Housing for the controls of a greenhouse sprayer, hung under its handle; 300 a year. Datum: middle of the top face, x across, y to the rear.

- Hung by M5 screws through the top at (±45, -94.5), (±45, -44.5) and (±62, 63.5).
- Top: lamp M22 at (0, 13.5), dial M7 at (0, 86.5), toggles M12 at (±52, 29.5).
- Side toward +x: toggle M12 at y 77.5, 30 mm down.
- Rear, 23 mm down: stop M22 at x -42, socket M16 at -2, start M16 at 28. The M22 nut is 27 mm across flats.
- A floor tray closes it from below: 143 × 218 mm over its lips, underside 63 mm down, lips up to 46 mm down, with 3 mm foam tape round them. M4 screws hold it through front and rear, at x ±55, 53 mm down.

Spray and wash water run over it. Someone will lean on the top's rear edge with 100 N.

Water runs over this box, so it is an upturned tray: one sheet, with closed top and four walls folded down, and its only large opening underneath. The sheet is 1.5 mm 5052 aluminium, which folds well, laser-cut with all its holes and powder coated. At 300 a year this needs no tool.

Outside it is 150 × 225 mm. That leaves 2 mm round the floor tray, which squeezes the 3 mm foam. The walls are 66 mm high and end 3 mm below the floor, so water drips off before it reaches the joint. The stop button's nut reaches 39 mm down and clears the tray's lips at 46 mm.

The long walls run the full length and the end walls fit between them with 0.5 mm gaps, closed with sealant. At the four top corners the bend reliefs leave holes 4 mm square and 5 mm high. Sealant fills these too, pressed in from inside against tape on the outside, after coating. A hand on the rear edge acts 49 mm behind the last screws. The two side walls take the 4.9 N m as deep beams, at about 2 MPa. The top works harder, where it hangs from the rear screws. The box tips about the screws at y -44.5, so the rear pair holds 100 × 157 / 108 = 145 N, or 73 N each, 12 mm in from the wall. On a 25 mm strip of the 1.5 mm top that makes about 93 MPa, half of the 193 MPa at which 5052-H32 yields.

The part in CadQuery (millimetres):

```python
"""Control box. An upturned tray: z = 0 is its top, y = 0 its middle."""

import cadquery as cq

THIN, SHEET = 1.5, 2  # the two sheet thicknesses; each is bent at one thickness inside
CLEAR = {3: 3.4, 4: 4.5, 5: 5.5, 6: 6.6, 8: 9, 10: 11}  # clearance holes, ISO 273
X, Y, Z = cq.Vector(1, 0, 0), cq.Vector(0, 1, 0), cq.Vector(0, 0, 1)
TUBE_D = 22
RAIL_Z = 788
BOX_X = 75
BOX_Y = (170, 395)
BOX_H = 66
BOX_TOP = RAIL_Z - TUBE_D / 2 - SHEET
BOX_LOW = BOX_TOP - BOX_H
BOX_SCREW_X, BOX_SCREW_Z = 55, BOX_LOW + 13
CARRIER_SCREWS = [(x, y) for x in (-45, 45) for y in (188, 238)]
HANGER_BAR_Y = 346
HANGER_SCREW_X = 62
LAMP_Y = 296
DIAL_Y = 369
TOGGLE_X = 52
TOGGLE_Y = 312
PANEL_Z, MAIN_SWITCH_Y = 745, 360
REAR_PANEL_Z, STOP_X, SOCKET_X, START_X = 752, -42, -2, 28


def channel(width, length, height):
    """An upturned channel along y with its top at z = 0, bent from the thin sheet."""

    def block(w, top, r):
        return (
            cq.Workplane("XY", origin=(0, 0, -height))
            .rect(w, length)
            .extrude(height + top)
            .edges("|Y and >Z")
            .fillet(r)
        )

    return block(width, 0, 2 * THIN).cut(block(width - 2 * THIN, -THIN, THIN))


BOX_MIDDLE, BOX_L = sum(BOX_Y) / 2, BOX_Y[1] - BOX_Y[0]
TOP_SCREWS = CARRIER_SCREWS + [(side * HANGER_SCREW_X, HANGER_BAR_Y) for side in (-1, 1)]
PANEL = {  # where each control sits on the box's outer face, which way it looks, and its hole
    "lamp": ((0, LAMP_Y, BOX_TOP), Z, 22.3),
    "dial": ((0, DIAL_Y, BOX_TOP), Z, 7.3),
    "direction": ((-TOGGLE_X, TOGGLE_Y, BOX_TOP), Z, 12.2),
    "spray": ((TOGGLE_X, TOGGLE_Y, BOX_TOP), Z, 12.2),
    "main": ((BOX_X, MAIN_SWITCH_Y, PANEL_Z), X, 12.2),
    "stop": ((STOP_X, BOX_Y[1], REAR_PANEL_Z), Y, 22.3),
    "start": ((START_X, BOX_Y[1], REAR_PANEL_Z), Y, 16.2),
    "socket": ((SOCKET_X, BOX_Y[1], REAR_PANEL_Z), Y, 16.2),
}

# Its corner seams and the screws in its top are closed with sealant
x, y = BOX_X - 2 * THIN, BOX_L / 2 - 2 * THIN
origin = cq.Vector(0, BOX_MIDDLE, BOX_TOP)
bend_h = 2 * THIN + 2  # the walls widen towards the corners below this depth

box = channel(2 * BOX_X, 2 * y - 2, bend_h).union(
    channel(BOX_L, 2 * x - 2, bend_h).rotate((0, 0, 0), (0, 0, 1), 90)
)

low = cq.Workplane("XY", origin=(0, 0, -BOX_H))
sides = (
    low.pushPoints([(side * (BOX_X - THIN / 2), 0) for side in (-1, 1)])
    .rect(THIN, BOX_L)
    .extrude(BOX_H - bend_h)
)
ends = (
    cq.Workplane("XY", origin=(0, 0, -BOX_H))
    .pushPoints([(0, side * (BOX_L - THIN) / 2) for side in (-1, 1)])
    .rect(2 * (BOX_X - THIN) - 1, THIN)
    .extrude(BOX_H - bend_h)
)
box = box.union(sides).union(ends)

box = box.cut(
    cq.Workplane("XY")
    .pushPoints([(u, v - BOX_MIDDLE) for u, v in TOP_SCREWS])
    .circle(CLEAR[5] / 2)
    .extrude(-THIN)
)
box_screws = [
    ((side * BOX_SCREW_X, BOX_Y[k], BOX_SCREW_Z), Y * (2 * k - 1), CLEAR[4])
    for side in (-1, 1)
    for k in (0, 1)
]
for where, normal, d in [*PANEL.values(), *box_screws]:
    plane = cq.Plane(origin=(cq.Vector(*where) - origin).toTuple(), normal=normal.toTuple())
    box = box.cut(cq.Workplane(plane).circle(d / 2).extrude(-THIN))

result = box
```
